In each pod of a toy quadcopter one piece must hold a motor and a rotor spindle in mesh. Datum: rotor axis, on the shell's supports, z up, x outward.

Spindle: 2 mm, in two bronze bushes, 4 mm outside and 2 long. Its gear is 16.6 mm across and its teeth stay below z -4.9; the gear's hub ends at z -4.7 and the clip starts at z 11.7; leave 0.5 mm of end play. Motor: 7 x 20 mm can, shaft down, axis at x -9.5, front face at z -3.7, fitted from above with a 3.4 mm pinion already on.

The shell has six-sided holes, 1.31 across flats and 3 deep, at (0, ±10.7). A cover clamps down at z 1 round 1.4 mm screws at (11.5, 0) and (-10, ±7.1), and lets a 5.9 mm hole pass over the spindle's housing. The pod is 25 mm wide inside.

Loads: 0.44 N thrust upward, 5.5 mN m, and 2 W of motor heat at full power. The drive must stay put when the shell is turned over before closing. 800,000 a year.

Gears this small need true centres, so one moulding carries both bores, on pins of one mould. Nylon (PA6) stands the motor's heat and springs without cracking.

A spoked wheel, 1 mm thick and 22.7 mm across, fills the clamping gap and has eyes for the three screws. Two round 1.4 mm pegs crush the flats of the shell's holes, and hold the drive while the shell is turned over.

A 5.6 mm tube on the axis has a bush pressed in each end, in seats of 3.95 mm. The bushes' outer faces lie at z -4.3 and 11.6, which gives 0.4 + 0.1 = 0.5 mm of end play.

The motor slides into a sleeve down to a lip, whose 4.4 mm opening lets the pinion through. Four ribs touch the can and leave air between. Three slits free two fingers on the inboard side, which press the can against the other two ribs. That grip allows for the can's tolerance better than a solid bore.

CAD program (CadQuery, mm):

```python
"""Motor carrier."""

import math
import cadquery as cq

WALL = 0.9
DRAFT = 0.7
MODULE = 0.3
PINION_TEETH = 9
GEAR_TEETH = 54
CENTRES = MODULE * (PINION_TEETH + GEAR_TEETH) / 2 + 0.05
MOTOR_D = 7
MOTOR_Z = -3.7
BUSH_D = 4
BUSH_L = 2
BUSH_Z = (-4.3, 9.6)
TUBE_D, SLEEVE_D, SLEEVE_TOP, WHEEL_R, WHEEL_T = 5.6, 8.8, 6.8, 10.7, 1  # carrier
CARRIER_PEGS = [(0, WHEEL_R), (0, -WHEEL_R)]
CARRIER_PEG_D = 1.4
MOTOR_GRIP, SLEEVE_SLIT = 0.12, 0.8  # how far the sleeve's two fingers are bent by the can
PRESS = 0.05
LEAD_IN = 0.3
POD_SCREW = (1.4, 6)
POD_SCREW_X, COVER_SCREWS = 11.5, [(-10, 7.1), (-10, -7.1)]  # from the rotor axis
POD_SCREWS = [(POD_SCREW_X, 0), *COVER_SCREWS]


def polar(r, angle):
    return r * math.cos(math.radians(angle)), r * math.sin(math.radians(angle))


def post(x, y, root, tip, d, draft=DRAFT):
    """A boss, peg or core pin: d across at its tip, and drafted toward its root."""
    at = cq.Plane(origin=(x, y, tip), xDir=(0.8, 0.6, 0), normal=(0, 0, math.copysign(1, root - tip)))
    high = abs(root - tip)
    if draft:
        solid = cq.Solid.makeCone(d / 2, d / 2 + high * math.tan(math.radians(draft)), high)
    else:
        solid = cq.Solid.makeCylinder(d / 2, high)
    return solid.moved(cq.Location(at))


def mouth(x, y, z, inward, d):
    """The lead-in of a hole that starts at z and runs up (1) or down (-1)."""
    return post(x, y, z - inward * 0.01, z + inward * LEAD_IN, d, 40)


def rib(a, b, root, tip, thick=WALL, draft=DRAFT):
    """A rib from a to b in plan: thick at its tip, and drafted toward its root."""
    (ax, ay), (bx, by) = a, b
    length = math.hypot(bx - ax, by - ay)
    g = abs(root - tip) * math.tan(math.radians(draft))
    at = cq.Plane(origin=((ax + bx) / 2, (ay + by) / 2, tip), xDir=(bx - ax, by - ay, 0), normal=(0, 0, 1))
    return (
        cq.Workplane(at)
        .rect(length, thick)
        .workplane(offset=root - tip)
        .rect(length + 2 * g, thick + 2 * g)
        .loft(ruled=True)
    )


def motor_room():
    """The sleeve's bore, between four ribs that leave the can a cooling gap. The two inboard ones lie on fingers, and press it against the others."""
    ribs = (
        cq.Workplane(origin=(-CENTRES, 0, MOTOR_Z))
        .polarArray((MOTOR_D - PRESS) / 2, 45, 360, 4)
        .box(1, 1, SLEEVE_TOP - MOTOR_Z - 0.8, centered=(False, True, False))
    )
    ramp = (
        cq.Workplane("XZ")
        .polyline([(MOTOR_D / 2 - MOTOR_GRIP, MOTOR_Z), (4, MOTOR_Z), (4, -0.5), (MOTOR_D / 2, -0.5)])
        .close()
        .extrude(0.5, both=True)
    )
    room = cq.Workplane(obj=post(-CENTRES, 0, SLEEVE_TOP, MOTOR_Z, MOTOR_D + 0.3)).cut(ribs)
    for a in (135, 225):
        room = room.cut(ramp.rotate((0, 0, 0), (0, 0, 1), a).translate((-CENTRES, 0, 0)))
    return room


def sleeve_slits():
    return [
        rib(polar(1.5, a), polar(4.8, a), MOTOR_Z - 2, 0, SLEEVE_SLIT).translate((-CENTRES, 0, 0))
        for a in (90, 180, 270)
    ]


def make_carrier():
    low, high, mid = BUSH_Z[0] + 0.1, BUSH_Z[1] + BUSH_L - 0.1, WHEEL_T / 2
    wheel = (
        cq.Sketch()
        .circle(WHEEL_R + 0.65)
        .circle(WHEEL_R - 0.65, mode="s")
        .rect(1.6, 2 * WHEEL_R)
        .rect(2 * WHEEL_R, 1.6)
        .push(POD_SCREWS)
        .circle(1.9)
        .reset()
        .push([(COVER_SCREWS[0][0], 0)])
        .rect(2.6, 2 * COVER_SCREWS[0][1])
        .reset()
        .push(CARRIER_PEGS)
        .circle(1.1)
        .reset()
        .push(POD_SCREWS)
        .circle(POD_SCREW[0] / 2 + 0.1, mode="s")
        .reset()
        .clean()
    )
    carrier = cq.Workplane().placeSketch(wheel).extrude(WHEEL_T)

    bosses = [
        post(0, 0, mid, high, TUBE_D),
        post(0, 0, mid, low, TUBE_D + 0.1),
        post(-CENTRES, 0, mid, SLEEVE_TOP, SLEEVE_D),
        post(-CENTRES, 0, mid, MOTOR_Z - 0.7, SLEEVE_D),
    ]
    ribs = [rib((-2.2, 0), (-5.5, 0), mid, z) for z in (SLEEVE_TOP - 0.5, low + 0.3)]
    ribs += [rib(polar(2.2, a), polar(6, a), mid, 3.5, 0.7) for a in (0, 90, 270)]
    for part in bosses + ribs:
        carrier = carrier.union(part)

    # pressed in, so that the drive stays when the shell is turned over
    pegs = (
        cq.Workplane()
        .pushPoints(CARRIER_PEGS)
        .circle(CARRIER_PEG_D / 2)
        .extrude(-2.6)
        .faces("<Z")
        .edges()
        .chamfer(LEAD_IN)
    )
    carrier = carrier.union(pegs)

    cores = [
        motor_room(),
        *sleeve_slits(),
        post(-CENTRES, 0, MOTOR_Z + 1, -6, 4.4, 0),
        post(0, 0, BUSH_Z[1], mid, 3.1),
        post(0, 0, BUSH_Z[0] + BUSH_L, mid, 3.1),
    ]
    cores += [post(0, 0, z, z + BUSH_L, BUSH_D - PRESS, 0) for z in BUSH_Z]
    cores += [mouth(0, 0, low, 1, BUSH_D - PRESS), mouth(0, 0, high, -1, BUSH_D - PRESS)]
    for core in cores:
        carrier = carrier.cut(core)
    return carrier


result = make_carrier()
```
